In a robot's forearm a hollow tube carries the drive for the wrist's tilt. This gear turns the tube.
- The tube's seat is 32.03 mm across and its bore 20 mm. Datum: the shoulder at the seat's end; distances run back from it.
- A circlip groove starts at 16 mm.
- Key 6 × 6 × 14, centred at 8 mm and sunk 3.5 mm.
- Pinion: 12 teeth of module 1, shifted by +0.3, from 4 to 18 mm, at 64 mm centres.
- Other large wheels run 3 mm ahead of the shoulder and 21 mm behind it.
- Peak torque 65 N m, reversing; oil bath.
- Play must stay small, as it shows at the tool.
- Yearly need: 1,200.

64 mm centres leave 116 teeth for the wheel, 9.67 to 1, with a shift of −0.3 against the pinion's +0.3.

The tube is thin, so a press fit squeezes it as well as stretching the hub. With 0.03 mm of interference and a hub 48 mm across, the pressure is only about 40 MPa. Over the full 16 mm between shoulder and groove that still holds about 120 N m, against 65 at peak. The key backs it up.

The rim needs less width than the hub. Its teeth are 10 mm wide, flush with the rear face, so they lie within the pinion's 14 mm. That also leaves 9 mm to the wheel ahead and 5 to the one behind.

The material is 16MnCr5: turned, hobbed, broached, case-hardened, then ground in the bore and on the flanks. Grinding on the finished bore allows teeth thinned by just 0.02 mm.

CAD program (build123d, mm):

```python
"""Axis 5 wheel. z runs forward along the tube, whose shoulder, the brief's datum, lies at z = 167."""

import math
from collections import namedtuple
from build123d import *

Round = namedtuple("Round", "start outside inside grooves", defaults=[(), ()])  # steps of (diameter, up to); grooves of (diameter, from, to)
Teeth = namedtuple("Teeth", "module count start end shift thinned", defaults=[0, 0])  # thinned: more than the usual backlash
Key = namedtuple("Key", "width height length sunk")  # DIN 6885 A
LEAD = 0.5  # lead-in chamfer
BACKLASH = 0.02  # off each gear; the flanks are ground after hardening, on the finished seat, in graded thicknesses to suit the measured centres
KEY_6 = Key(6, 6, 14, 3.5)
WHEEL_5 = Teeth(1, 116, 151, 161, -0.3)
WHEEL_5_BLANK = Round(151, [(117.4, 161), (48, 167)], [(32, 167)])
WAY = {"+X": Vector(1, 0, 0), "-X": Vector(-1, 0, 0), "+Y": Vector(0, 1, 0), "-Y": Vector(0, -1, 0), "+Z": Vector(0, 0, 1), "-Z": Vector(0, 0, -1)}
ORIGIN = (0, 0, 0)


def facing(at, side):
    return Plane(at, x_dir=(0, 1, 0) if "X" in side else (1, 0, 0), z_dir=WAY[side])


def seat(at, side, turn=0):
    return Location(facing(at, side)) * Rot(0, 0, turn)


def polar(radius, angle):
    return radius * math.cos(math.radians(angle)), radius * math.sin(math.radians(angle))


def oblong(u0, u1, v0, v1, radius):
    return [(u0, v0, radius), (u1, v0, radius), (u1, v1, radius), (u0, v1, radius)]


def outline(corners):
    """A polygon with a radius at each corner that names one."""
    with BuildSketch() as sketch:
        points = [c[:2] for c in corners]
        clockwise = sum(a[0] * b[1] - a[1] * b[0] for a, b in zip(points, points[1:] + points[:1])) < 0
        Polygon(*(points[::-1] if clockwise else points), align=None)
        for corner in corners:
            if len(corner) > 2 and corner[2]:
                fillet(sketch.vertices().sort_by_distance((*corner[:2], 0))[0], corner[2])
    return sketch.sketch


def revolved(profile, at=ORIGIN, side="+Z"):
    with BuildPart() as body:
        with BuildSketch(Plane.XZ):
            add(outline([(d / 2, *rest) for d, *rest in profile]))
        revolve(axis=Axis.Z)
    return body.part.moved(seat(at, side))


def tube(outer, inner, z0, z1, at=ORIGIN, side="+Z"):
    return revolved([(inner, z0), (outer, z0), (outer, z1), (inner, z1)], at, side)


def prism(shape, axis, start, end):
    """An outline in (y, z), (x, z) or (x, y), drawn straight along X, Y or Z."""
    plane = {"X": Plane.YZ.offset(start), "Y": Plane.XZ.offset(-end), "Z": Plane.XY.offset(start)}[axis]
    with BuildPart() as body:
        with BuildSketch(plane):
            add(outline(shape) if isinstance(shape, list) else shape)
        extrude(amount=end - start)
    return body.part


def contour(start, steps, way):
    """The corners of a stepped outside (way 1) or bore (way -1), with a chamfer on each edge that stands out."""
    points, levels = [], [start] + [z for _, z in steps]
    for k, (d, z1) in enumerate(steps):
        z0 = levels[k]
        drops = [way * (d - steps[n][0]) if 0 <= n < len(steps) else math.inf for n in (k - 1, k + 1)]
        points += [(d - way * 2 * LEAD, z0), (d, z0 + LEAD)] if drops[0] > 3 * LEAD else [(d, z0)]
        points += [(d, z1 - LEAD), (d - way * 2 * LEAD, z1)] if drops[1] > 3 * LEAD else [(d, z1)]
    return points


def turned(shape):
    end = shape.outside[-1][1]
    bore = contour(shape.start, shape.inside, -1) if shape.inside else [(0, shape.start), (0, end)]
    with BuildPart() as body:
        add(revolved(contour(shape.start, shape.outside, 1) + bore[::-1]))
        for d, z0, z1 in shape.grooves:
            add(tube(d + 10, d, z0, z1), mode=Mode.SUBTRACT)
    return body.part


def flank(module, count, shift=0, backlash=BACKLASH, addendum=1):
    """(radius, half the tooth's angle in degrees) at the root, and at three places up a 20 degree involute."""
    pitch = module * count / 2
    base, root, tip = pitch * math.cos(math.radians(20)), pitch + (shift - 1.25) * module, pitch + (shift + addendum) * module

    def involute(r):
        angle = math.acos(min(1, base / r))
        return math.tan(angle) - angle

    half = (module * (math.pi / 2 + 2 * shift * math.tan(math.radians(20))) - backlash) / (2 * pitch) + involute(pitch)
    foot = max(base, root)
    return [(r, math.degrees(half - involute(r))) for r in (root, foot, 0.55 * foot + 0.45 * tip, tip)]


def hob(teeth):
    points = flank(teeth.module, teeth.count, teeth.shift, BACKLASH + teeth.thinned)
    root, tip, step = points[0][0], points[-1][0], 360 / teeth.count
    rise, fall = ([polar(r, way * angle) for r, angle in points] for way in (-1, 1))
    with BuildLine(mode=Mode.PRIVATE) as tooth:
        for foot, *curve in (rise, fall):
            ThreePointArc(*curve)
            if math.dist(foot, curve[0]) > 0.001:
                Line(foot, curve[0])
        ThreePointArc(rise[-1], (tip, 0), fall[-1])
        ThreePointArc(fall[0], polar(root, step / 2), polar(root, step - points[0][1]))
    rim = Wire([edge.rotate(Axis.Z, k * step) for k in range(teeth.count) for edge in tooth.edges()])
    add(tube(2 * tip + 2, 2 * root - 0.1, teeth.start, teeth.end), mode=Mode.SUBTRACT)
    extrude(Pos(0, 0, teeth.start) * Face(rim, [Wire.make_circle(root - 0.05)]), amount=teeth.end - teeth.start, dir=(0, 0, 1))


def key_top(key, d):
    return d / 2 + key.height - key.sunk + 0.3


def keyway(key, d, z0, z1):
    add(prism(oblong(0, key_top(key, d), -key.width / 2, key.width / 2, 0), "Z", z0, z1), mode=Mode.SUBTRACT)


blank = WHEEL_5_BLANK
teeth = WHEEL_5
key = KEY_6

with BuildPart() as wheel:
    add(turned(blank))
    hob(teeth)
    keyway(key, blank.inside[0][0], blank.start, blank.inside[0][1])

result = wheel.part
```
